A wrist reducer's input shaft needs a bearing next to its belt pulley, and the reducer's open side must be closed to hold grease. Distances run outward from the reducer's input face.

- Reducer: 93 mm flange, with a raised rim 58 mm across and 1.8 high. Eight M5 screws on an 82 mm circle, first at 22.5°, pass through this part and the flange.
- Sealed ball bearing, 10 × 22 × 6, its outer face at 8 mm. It must not move outward.
- Pulley: a 16 mm hub reaches in to the bearing; its 42 mm toothed rim starts at 10 mm.
- The belt leaves toward −x, its two runs 21 mm either side of the axis.
- Grease is pumped in here, with the belt fitted. An M5 × 5 set screw with a sealing coat shuts the port, and liquid gasket seals the joint with the reducer's flange.
- Belt pull up to 200 N, at 5,300 rpm, with the belt's middle at 16.5 mm. The shaft's other bearing has its middle 27 mm inside the input face.
- 600 a year.

Bearing seat and reducer rim must share one axis, so the cap is turned with both in one chucking. The belt pulls 11.5 mm outside this bearing's middle, and the shaft's other bearing is 32 mm inside it, so a pull of 200 N loads the seat with 200 × 43.5 / 32 = 272 N. That is only 272 / (22 × 6) = 2.1 MPa, so 6061-T6 aluminium is ample.

The flange is 93 mm across, like the reducer's, and 5 mm thick. A recess of 58 mm, 2 mm deep, centres it on the raised rim. A 36 mm hub surrounds the bearing with 7 mm of wall. The seat is 21.99 mm, a light press fit, and runs from 2 to 8 mm, exactly the bearing's width.

Beyond it a lip of 19 mm bore and 1.5 mm thickness keeps the bearing from moving outward and lets the pulley's hub pass. The hub ends at 9.5 mm, half a millimetre before the pulley's rim.

An M5 grease port goes through the flange at x −24, between the belt's runs, so it can be reached with the belt on.

CAD program (OpenSCAD, mm):

```openscad
// Bearing cap.

$fn = 96;
eps = 0.01;

M5 = 5;
M5_CLEARANCE = 5.5;
LEAD_IN = 0.5;  // chamfer on seats, spigots and shaft ends
N6 = -0.01;
SMALL_GREASE_PLUG = M5;

// A strain wave unit with a crossed roller output bearing.
WAVE_5_FLANGE = 93;
WAVE_5_CUP = 50;
WAVE_FLANGE = 10;

B_6900_OUTER = 22;
FORK_HALF = 52;
CAP_T = 5;
CASE_5_SCREWS = 8;
CASE_5_SCREW_CIRCLE = 82;
PULLEY_Y = 70;

CAP_SEAT = PULLEY_Y - FORK_HALF - WAVE_FLANGE;
CAP_TOP = CAP_SEAT + 1.5;
CAP_BOSS = 36;
CAP_BORES = [[WAVE_5_CUP + 8, 2], [B_6900_OUTER + N6, CAP_SEAT], [19, CAP_TOP]];  // [diameter, depth]
CAP_PORT = [-24, 0];  // between the belt's runs

module cap_section() {
    flange = WAVE_5_FLANGE / 2;
    boss = CAP_BOSS / 2;
    polygon([
        [0, 0],
        [flange - LEAD_IN, 0],
        [flange, LEAD_IN],
        [flange, CAP_T - LEAD_IN],
        [flange - LEAD_IN, CAP_T],
        [boss, CAP_T],
        [boss, CAP_TOP - LEAD_IN],
        [boss - LEAD_IN, CAP_TOP],
        [0, CAP_TOP]
    ]);
}

// A stepped bore up from the joint face, with a lead-in at its mouth.
module bore_section() {
    cup = CAP_BORES[0][0] / 2;
    seat = CAP_BORES[1][0] / 2;
    shaft = CAP_BORES[2][0] / 2;
    polygon([
        [0, -eps],
        [cup + LEAD_IN, -eps],
        [cup + LEAD_IN, 0],
        [cup, LEAD_IN],
        [cup, CAP_BORES[0][1]],
        [seat, CAP_BORES[0][1]],
        [seat, CAP_BORES[1][1]],
        [shaft, CAP_BORES[1][1]],
        [shaft, CAP_BORES[2][1] + eps],
        [0, CAP_BORES[2][1] + eps]
    ]);
}

// The screws' clearance holes.
module cleared() {
    for (k = [0 : CASE_5_SCREWS - 1])
        rotate([0, 0, 22.5 + 360 * k / CASE_5_SCREWS])
            translate([CASE_5_SCREW_CIRCLE / 2, 0, -eps])
                cylinder(d = M5_CLEARANCE, h = CAP_T + 2 * eps);
}

// The grease plug's thread, through the web above the cup's recess.
module port() {
    translate([CAP_PORT[0], CAP_PORT[1], CAP_BORES[0][1] - eps])
        cylinder(d = SMALL_GREASE_PLUG, h = CAP_T - CAP_BORES[0][1] + 2 * eps);
}

difference() {
    rotate_extrude($fn = 192) cap_section();
    rotate_extrude($fn = 192) bore_section();
    cleared();
    port();
}
```
